The hollow lower arm of a robot has a window, 74 × 94 mm, through which fitters reach the cables inside. It needs a lid, 150 a year.

Round the window is a milled pad, 120 × 140 mm with 12 mm corner radii. It has four M6 threads, 98 mm apart across and 118 mm along. A rubber gasket with the pad's outline lies between; it is 2 mm thick and should be squeezed to 1.7 mm. The screws come with nylon sealing washers, 12 mm across.

The arm is hosed down and swings all day, but nothing leans on the lid. It should not overhang the pad, where it could catch a sleeve or a hose.

Only the gasket loads this lid, so a flat plate is enough and nothing has to be bent. I cut it by laser from 3 mm mild steel, which needs no tool at this volume, and paint it against the hose water.

The outline follows the pad, 120 × 140 mm with 12 mm corners. The gasket is then covered to its edge and nothing overhangs. But the screws on the long side stand 118 mm apart, and for a gasket of solid rubber the 3 mm plate is too weak there: to squeeze such rubber by 0.3 mm takes at least 0.45 MPa, or 10 N per mm along its 23 mm wide rim, which would bow the plate by about 0.9 mm and could let the hose water in. So I ask the gasket's designer for soft closed-cell rubber, still 2 mm thick, that takes no more than 0.05 MPa at this squeeze. The plate then bows by only 0.1 mm, and I can do without a folded rim. So soft a gasket doesn't stop the screws: the fitter gives them a third of a turn after the lid touches it, and thread locker keeps them there.

The four holes are 6.6 mm, the usual clearance for M6. Their middles lie 11 mm in from the edges, so the 12 mm sealing washers rest fully on the plate, with over 4 mm to spare.

The model, in CadQuery:

```python
"""Arm cover."""

import cadquery as cq

CLEARANCE = {3: 3.4, 4: 4.5, 5: 5.5, 6: 6.6, 8: 9, 10: 11, 12: 13.5, 16: 17.5, 20: 22, 24: 25}
ARM_COVER_SIZE = (120, 140)
ARM_COVER_HOLES = (98, 118)
ARM_COVER_T = 3  # for a soft gasket, which takes no more than 0.05 MPa

cover = (
    cq.Workplane("XY")
    .rect(*ARM_COVER_SIZE)
    .extrude(ARM_COVER_T)
    .edges("|Z")
    .fillet(12)
    .faces(">Z")
    .workplane(origin=(0, 0, ARM_COVER_T))
    .rarray(*ARM_COVER_HOLES, 2, 2)
    .hole(CLEARANCE[6])
)

result = cover
```
